A camera gimbal hangs from a drone on four soft rubber balls. This part is the lower of the two members that the balls join, and it carries the gimbal's yaw motor.

The yaw axis is the origin, x forward.

- Balls: 16 mm across, at x ±20, y ±27. Their necks button into 8 mm holes and suit a thickness of 2.5 mm.
- Motor, below: 44 mm across, four M3 screws on a 26 mm circle, on the x and y axes.
- Cables pass the axis in a rubber bush made for a 10 mm hole.
- Yaw end stop: an M3 screw at x 27, y 0, hit from the side by the turning fork with up to 0.2 N m.

The hanging mass is 0.63 kg, and a hard landing makes that 43 N. Yearly need: 100.

The balls' necks set the thickness at 2.5 mm, and all the rest is an outline with holes. It is cut by laser from 7075 and anodised.

The plate is 57 x 71 mm with 8 mm corners, so it backs each ball with 0.5 mm to spare. Four 8 mm holes take the necks, a 10 mm hole the cable bush and four 3.4 mm holes the motor's screws. The end stop lies 27 mm out, beyond the motor's 22 mm radius and too near the straight edge for a sound hole. A round tongue of 6 mm radius gives it metal all round. The fork hits it with 0.2 N m / 27 mm = 7 N.

At landing each pair of balls takes 22 N, 14 mm from the nearest motor screw. That bends the plate to about 5 MPa, so it stays flat and the motor's axis true.

The part in CadQuery (millimetres):

```python
"""Damper plate."""

from math import cos, radians, sin
import cadquery as cq

CLEAR = {2.2: 2.5, 2.5: 2.9, 3: 3.4, 4: 4.5, 5: 5.5, 6: 6.6}  # clearance holes
DAMPER_D = 16
DAMPERS = [(x, y) for x in (-20, 20) for y in (-27, 27)]
DAMPER_PLATE_T = 2.5
DAMPER_NECK = 8
YAW_STOP_R = 27
YAW_MOTOR = (44, 18, 26, 3)
HOLLOW_D = 8  # the cable's way through each gimbal axis


def polar(r, angle):
    return r * cos(radians(angle)), r * sin(radians(angle))


def ring_of(r, count, start=0):
    return [polar(r, start + 360 * i / count) for i in range(count)]


YAW_SCREWS = ring_of(YAW_MOTOR[2] / 2, 4)

yaw_stop = cq.Workplane("XY").moveTo(YAW_STOP_R, 0).circle(6).extrude(DAMPER_PLATE_T)

plate = (
    cq.Workplane("XY")
    .rect(2 * DAMPERS[-1][0] + DAMPER_D + 1, 2 * DAMPERS[-1][1] + DAMPER_D + 1)
    .extrude(DAMPER_PLATE_T)
    .edges("|Z")
    .fillet(DAMPER_D / 2)
    .union(yaw_stop)
    .faces(">Z")
    .workplane(origin=(0, 0, 0))
    .pushPoints(DAMPERS)
    .hole(DAMPER_NECK)
    .pushPoints([*YAW_SCREWS, (YAW_STOP_R, 0)])
    .hole(CLEAR[3])
    .pushPoints([(0, 0)])
    .hole(HOLLOW_D + 2)
)

result = plate
```
